Four pillars hold the upper platform of a small robot car over its lower one.
- Distance between the two platforms' faces: 49 mm.
- Each end takes an M3 x 8 pan-head screw through 2.28 mm sheet, on the pillar's axis.
- Load on each: 20 N down, and 8 N sideways at the top in a hard start.
- The platforms come apart for service, so the threads must stand repeated use.
- The pillars are in plain view, indoors.
- 6,000 a year.

A plain round post does this. The sideways load bends it most at its ends: 8 N × 49 / 2 = 196 N mm. At 6 mm diameter, less the 3 mm thread, that is about 10 MPa, so strength doesn't choose the material. I take C360 brass, which turns and taps quickly and holds a clean thread, and nickel plate it for looks.

Each post is sawn from drawn rod, then faced and tapped at both ends. The length of 49 mm sets the gap between the platforms. An M3 x 8 screw reaches 5.7 mm past the sheet, so the thread is 7.5 mm deep and the screw never bottoms. The tap drill runs on to 10.5 mm to give the tap room. Both rims and both thread mouths have a 0.3 mm chamfer.

CAD program (build123d, mm):

```python
"""Deck post."""

from build123d import *

UP = (Align.CENTER, Align.CENTER, Align.MIN)
CUT = Mode.SUBTRACT
PITCH = {2.5: 0.45, 3: 0.5, 4: 0.7, 5: 0.8, 6: 1}  # metric coarse threads
EDGE = 0.3  # broken edges and lead-ins
POST_L = 49
POST_D = 6
POST_THREAD, POST_DRILL = 7.5, 10.5  # depths at each end


def blind_hole(d, depth, core=None, core_depth=None):
    """What a drill leaves below z = 0: a chamfered mouth, the hole or thread, the tap drill's run and its point."""
    core, core_depth = core or d, core_depth or depth
    steps = [(d / 2, -depth), (core / 2, -depth)] if core < d else []
    with BuildPart(mode=Mode.PRIVATE) as hole:
        with BuildSketch(Plane.XZ):
            Polygon((0, 0), (0, -core_depth - 0.3 * core), (core / 2, -core_depth), *steps[::-1], (d / 2, -EDGE), (d / 2 + EDGE, 0), align=None)
        revolve(axis=Axis.Z)
    return hole.part


with BuildPart() as post:
    Cylinder(POST_D / 2, POST_L, align=UP)
    chamfer(post.edges().filter_by(GeomType.CIRCLE), EDGE)
    with Locations(Pos(0, 0, POST_L), Rot(180, 0, 0)):
        add(blind_hole(3, POST_THREAD, 3 - PITCH[3], POST_DRILL), mode=CUT)

result = post.part
```
